A toy robot's left hand is a closed fist that grips nothing, and this is its front half, with the thumb; 100,000 are needed a year, in a metallic colour. The hand turns 90° each way in a 24.2 mm hole through a 2 mm wall at the end of the forearm, where a rubber pad bears on it from behind; with the datum on the wrist's axis 0.25 mm outside that wall, the forearm's two halves close round the hand, and stop ribs in the rear one reach from 14.8 to 16.5 mm off the axis on both sides, 2.5 mm behind the seam, just inside the wall. A child may twist the hand with 1 N m, pull it with 90 N or push 20 N on the knuckles, 28 mm out.

Since the forearm closes round the wrist, the hand can be held by shape alone: a 24 mm journal runs in the hole and a 28 mm flange sits behind the wall. This half also has a lug, 5 mm wide, out to a radius of 17 mm. It meets the ribs flat at about 15.6 mm, so 1 N m gives 64 N and some 15 MPa at the lug's root.

A solid fist would sink and cool slowly, so it is two hollow ABS mouldings with walls of about 2.2 mm, sprayed and then glued along the seam. Over a plain room of 9.8 mm radius, the 27 mm ring just outside the forearm's wall would be 3.7 mm thick and leave a sink that metallic paint shows. So the room widens to 11.3 mm radius between 2.4 and 7 mm outward of the datum, which leaves 1.6 mm under the ring's groove. It narrows back to 9.8 mm only at 10 mm, since a square end would leave 3.1 mm just beyond the ring. The rear half's designer is asked for the same room.

Two dowels, 3 mm long, line this half up with the other; they stand at different distances from the wrist. Solid 4 mm bosses under them, nearly twice as thick as the wall behind, would leave sinks too, so each boss is a cross of ribs, 4 mm over all and 1.1 mm thick at the seam. Draft brings the ribs to 1.3 mm at the wall, three fifths of its thickness; ribs of 1.4 mm would reach nearly three quarters. A round dowel would overhang such thin ribs and catch in the mould, so the dowels are crosses as well, 1.94 mm over their corners.

The fingers are two steps, the outer set back 0.7 mm, with vee creases at the joints that the mould can release. The thumb lies across the front at 38° and is hollow too.

The model, in CadQuery:

```python
"""Fist front."""

import math
import cadquery as cq

WALL = 2.2
DRAFT, FINE_DRAFT, LEAN = 1, 0.6, 2  # degrees on ends, on bosses and ribs, and on the flanks of shells
TALL = 50  # higher than any shell
WRIST_WALL = 2.5
WRIST_D, WRIST_FLANGE_D, WRIST_LUG_R, WRIST_LUG_W = 24, 28, 17, 5
CUFF_RING_D, HAND_H, FINGER_STEP = 27, 13, 0.7
FIST = [(-9, -6), (13.5, -6), (15, -11, 3), (15, -22.5, 3), (8, -28, 3), (-6.5, -27.5, 3), (-14.5, -18, 3), (-12.5, -11.5, 3)]
FIST_CENTRE, FIST_JOINTS = (0, -18), (180, 240, 305, 15)
THUMB_ROOT, THUMB_ANGLE = (9.5, -3.5), -38
THUMB_FORM = [(-1, 0), (-1, 0.7), (-0.95, 1), (0.95, 1), (1, 0.7), (1, 0)]
THUMB_ROWS = [(-21, -3.2, 3.2, 15), (-19, -4.7, 4.7, 16.8), (-13, -5.2, 5.2, 17.6), (-6, -5.7, 5.7, 16.6), (-1.5, -4.2, 4.2, 13.8)]
DOWELS = [(0, -2.5), (7, -20.5)]


def tan(degrees):
    return math.tan(math.radians(degrees))


def block(points, z0, z1, draft, grow=0):
    """A convex outline through corners (x, y) or (x, y, radius), anticlockwise, with all sides moved outward by grow.
    It is true to size at z0 and narrows on the way up to z1."""
    corners = []
    for before, here, after in zip([points[-1], *points], points, [*points[1:], points[0]]):
        spot = cq.Vector(*here[:2])
        a, b = (spot - cq.Vector(*before[:2])).normalized(), (cq.Vector(*after[:2]) - spot).normalized()
        turn = a.getAngle(b)
        out = cq.Vector(a.y + b.y, -a.x - b.x).normalized()
        tip = spot + out * (grow / math.cos(turn / 2))
        radius = max(here[2] + grow, 0.6) if here[2:] else 0
        reach = radius * math.tan(turn / 2)
        corners.append((tip - a * reach, tip - out * (radius / math.cos(turn / 2) - radius), tip + b * reach, radius))
    path = cq.Workplane("XY", origin=(0, 0, z0)).moveTo(corners[0][0].x, corners[0][0].y)
    for (start, middle, end, radius), following in zip(corners, [*corners[1:], corners[0]]):
        if radius:
            path = path.threePointArc((middle.x, middle.y), (end.x, end.y))
        path = path.lineTo(following[0].x, following[0].y)
    return path.close().extrude(z1 - z0, taper=draft)


def section(row, tilt, skirt):
    """One cross-section of the thumb, with a rounded top."""
    y, x0, x1, high = row
    spots = []
    for across, up in THUMB_FORM:
        x = (x0 + x1) / 2 + across * ((x1 - x0) / 2 - up * high * tan(LEAN))
        spots.append(cq.Vector(x, y + tilt * up * high, up * high))
    left, right = [a + (a - b) * (skirt / b.z) for a, b in ((spots[0], spots[1]), (spots[-1], spots[-2]))]
    crown = (spots[2] + spots[3]) * 0.5
    return cq.Wire.assembleEdges([
        cq.Edge.makeLine(left, spots[1]),
        cq.Edge.makeBezier([spots[1], spots[2], crown]),
        cq.Edge.makeBezier([crown, spots[3], spots[4]]),
        cq.Edge.makeLine(spots[4], right),
        cq.Edge.makeLine(right, left),
    ])


def along(rows):
    """Distance travelled from the first row to each."""
    run = [0]
    for a, b in zip(rows, rows[1:]):
        run.append(run[-1] + math.hypot(b[0] - a[0], max(abs(q - p) for p, q in zip(a[1:], b[1:]))))
    return run


def faired(rows, count):
    """Rows at even steps, on curves that pass through the given ones without overshooting them."""
    run = along(rows)
    rates = [[(q - p) / (t - s) for p, q in zip(a, b)] for a, b, s, t in zip(rows, rows[1:], run, run[1:])]
    slopes = [rates[0], *([2 * p * q / (p + q) if p * q > 0 else 0 for p, q in zip(a, b)] for a, b in zip(rates, rates[1:])), rates[-1]]
    out = []
    for i in range(count):
        s = run[-1] * i / (count - 1)
        k = min(sum(r <= s for r in run), len(rows) - 1) - 1
        h = run[k + 1] - run[k]
        t = (s - run[k]) / h
        out.append([(1 + 2 * t) * (1 - t) ** 2 * a + t * (1 - t) ** 2 * h * p + t * t * (3 - 2 * t) * b + t * t * (t - 1) * h * q
                    for a, b, p, q in zip(rows[k], rows[k + 1], slopes[k], slopes[k + 1])])
    return out


def sunk(rows, inset):
    """The rows of the surface that lies inset under the given one, both ends included."""
    out = []
    for k, row in enumerate(rows):
        a, b = rows[max(k - 1, 0)], rows[min(k + 1, len(rows) - 1)]
        slopes = [way * (b[i] - a[i]) / (b[0] - a[0]) for i, way in ((1, -1), (2, 1), (3, 1))]
        mean = sum(slopes) / 3
        shift = inset * mean / math.hypot(1, mean)
        moves = [s * shift - inset * math.hypot(1, s) for s in slopes]
        out.append([row[0] + shift, row[1] - moves[0], row[2] + moves[1], row[3] + moves[2]])

    def at(y):
        k = min(max(sum(r[0] <= y for r in out), 1), len(out) - 1)
        t = min(max((y - out[k - 1][0]) / (out[k][0] - out[k - 1][0]), 0), 1)
        return [y, *(p + t * (q - p) for p, q in zip(out[k - 1][1:], out[k][1:]))]

    low, high = rows[0][0] + inset, rows[-1][0] - inset
    return [at(low), *(r for r in out if low + 0.4 < r[0] < high - 0.4), at(high)]


def thumb(inset=0, count=8):
    """The thumb, lofted through rows (y, x0, x1, height) and laid across the fist. It reaches a little below the parting."""
    rows = THUMB_ROWS
    if inset:
        rows = sunk(faired(rows, 2 * count), inset)
    rows = faired(rows, count)
    tilts = [tan(DRAFT) * (1 - 2 * k / (count - 1)) for k in range(count)]
    solid = cq.Solid.makeLoft([section(row, tilt, 1.5 + inset / 4) for row, tilt in zip(rows, tilts)])
    return cq.Workplane(obj=solid).rotate((0, 0, 0), (0, 0, 1), THUMB_ANGLE).translate((*THUMB_ROOT, 0))


def wrist(inset=0):
    """Flange, journal and the ringed wrist, turned about Y; inset gives the room."""
    r, ring, flange, top = WRIST_D / 2, CUFF_RING_D / 2, WRIST_FLANGE_D / 2, WRIST_WALL + 0.2
    steps = [(0, top + 2.2), (flange, top + 1.9), (flange, top + 0.1), (r, top), (r, -0.1), (ring, -0.2), (ring, -4.5), (ring - 0.6, -5.1), (ring, -5.7), (ring, -7), (ring - 0.6, -7.6), (ring - 1.5, -12), (0, -12.3)]
    if inset:
        steps = [(0, top + 0.3), (r - inset, top + 0.1), (r - inset, -0.1 - inset), (ring - inset, -0.2 - inset), (ring - inset, -7), (r - inset, -10), (0, -10.3)]  # wider inside the ring, which would sink
    return (
        cq.Workplane("XY")
        .polyline(steps[::-1])
        .close()
        .revolve(360, (0, 0, 0), (0, 1, 0))
        .rotate((0, 0, 0), (0, 1, 0), 90)
    )


def fingers():
    """Two fingers' width of a hand, the outer one a little set back."""
    inner = block(FIST[::-1], -1, HAND_H / 2, 2).faces(">Z").edges().chamfer(0.4)
    outer = block(FIST[::-1], HAND_H / 2, HAND_H, 2, -FINGER_STEP).faces(">Z").edges().chamfer(0.4 + FINGER_STEP)
    return inner.union(outer)


def crease(angle):
    """A vee between two finger joints."""
    x, y = math.cos(math.radians(angle)), math.sin(math.radians(angle))
    start = (FIST_CENTRE[0] + 3 * x, FIST_CENTRE[1] + 3 * y, HAND_H)
    return (
        cq.Workplane(cq.Plane(start, (0, 0, 1), (x, y, 0)))
        .polyline([(-0.6, 0), (0.2, 0.6), (0.2, -0.6)])
        .close()
        .extrude(15)
    )


def crossed_ribs(at, long, z1, draft):
    """Two ribs from the parting to z1, too thin to leave a sink in the wall. They widen upward."""
    high, thin = abs(z1), 1.1
    grow = 2 * max(-high * tan(draft), 0)
    ribs = [
        cq.Workplane("XY").rect(a + grow, b + grow).extrude(high, taper=abs(draft)).mirror("XY")
        for a, b in ((long, thin), (thin, long))
    ]
    return ribs[0].union(ribs[1]).translate((*at, max(z1, 0)))


skin = fingers()
for angle in FIST_JOINTS:
    skin = skin.cut(crease(angle))
skin = skin.union(wrist()).union(thumb())

room = block(FIST[::-1], -2, HAND_H - WALL, 3, -WALL - 0.2).union(wrist(WALL)).union(thumb(WALL))
for at in DOWELS:
    room = room.cut(crossed_ribs(at, 4, TALL, -FINE_DRAFT))

# What lies above the parting of the skin, less its room
above = cq.Workplane("XY").box(100, 100, TALL, centered=(True, True, False))
hand = skin.intersect(above).cut(room)

# The front half has the stop lug and the dowels
lug = (
    cq.Workplane("XY", origin=(0, WRIST_WALL + 1.2, WRIST_FLANGE_D / 2 - 1))
    .rect(WRIST_LUG_W, 1.7)
    .extrude(WRIST_LUG_R - WRIST_FLANGE_D / 2 + 1, taper=FINE_DRAFT)
)
hand = hand.union(lug)
for at in DOWELS:
    hand = hand.union(crossed_ribs(at, 1.6, -3, DRAFT))  # 1.94 over the corners

result = hand
```
